A breaker pole's magnetic release must pull its plunger at about 120 A, with at least 750 ampere-turns, yet carry 16 A all day with no more than 1.5 milliohm cold. The winding sits on an insulating tube of 7.2 mm diameter, between the legs of a steel yoke 15.4 mm apart; the yoke's back is 7.5 mm from the tube's axis. On the opposite side the legs' ends are half round, 5.75 mm in radius about the axis. Two flat copper strips, 8 mm wide and centred on the axis, lie beyond them with their faces 8 mm from it. One starts outside each leg or runs on past it, and both ends of the winding are welded to them there. 1.2 million are needed a year.

At 120 A, 750 ampere-turns need 6.25 turns; I take 6.5. The half turn brings the two ends out on opposite sides of the tube, both heading for the strips.

The wire is enamelled copper, 1.9 mm bare and 2.01 mm over the enamel. At 2.02 mm pitch the winding is 15.1 mm long and just fits between the legs. With about 0.22 m of wire over 2.84 mm², the resistance is 0.0175 x 0.22 / 2.84 = 1.36 milliohm. The mean radius of 4.75 mm leaves the bore 7.5 mm, clear of the tube.

Each lead drops to 7.05 mm from the axis and lies on its strip. That puts it between yoke leg and strip. The space there is 2.25 mm at the middle of the leg's round end, but at least 3 mm where the lead crosses, 2.9 to 4 mm off centre, so the wire passes. The round end is needed: a square one would run into the lead's bend by about 0.4 mm. The lead starts 4.75 mm off centre, so it slants inwards by 35° and ends near the strip's middle. A wire bender forms turns and leads in one go, with 3 mm bends.

The part in CadQuery (millimetres):

```python
"""Coil. Enamelled wire; each lead is bent to lie on the strip that it is welded to."""

from math import cos, radians, sin
import cadquery as cq

STRIP_T = 1.2
FOOT_Y = 29.9
MAGNET = cq.Vector(41.7, 38.5)
COIL_WIRE, COIL_R, COIL_PITCH, COIL_TURNS, LEAD_R, LEAD_L, LEAD_SLANT = 1.9, 4.75, 2.02, 6.5, 3, 5, 35  # the wire is 2.01 over its enamel
LEAD_DROP = MAGNET.y - FOOT_Y - (STRIP_T + COIL_WIRE) / 2


def round_wire(path, diameter):
    plane = cq.Plane(path.startPoint(), normal=path.tangentAt(0))
    return cq.Workplane(plane).circle(diameter / 2).sweep(path, transition="transformed")


def square_bend(start, corner, end, radius):
    """Two lines at right angles, with an arc between them."""
    a = corner + (start - corner).normalized() * radius
    b = corner + (end - corner).normalized() * radius
    return [
        cq.Edge.makeLine(start, a),
        cq.Edge.makeTangentArc(a, corner - a, b),
        cq.Edge.makeLine(b, end),
    ]


rise = COIL_PITCH * COIL_TURNS
turns = cq.Wire.makeHelix(COIL_PITCH, rise, COIL_R, center=cq.Vector(0, 0, -rise / 2)).Edges()[0]
drop = cq.Vector(0, LEAD_DROP, 0)
lead = cq.Vector(sin(radians(LEAD_SLANT)), 0, cos(radians(LEAD_SLANT))) * (LEAD_R + LEAD_L)
first, last = turns.startPoint(), turns.endPoint()
path = cq.Wire.assembleEdges(
    square_bend(first - drop - lead, first - drop, first, LEAD_R)
    + [turns]
    + square_bend(last, last - drop, last - drop + lead, LEAD_R)
)

result = round_wire(path, COIL_WIRE)
```
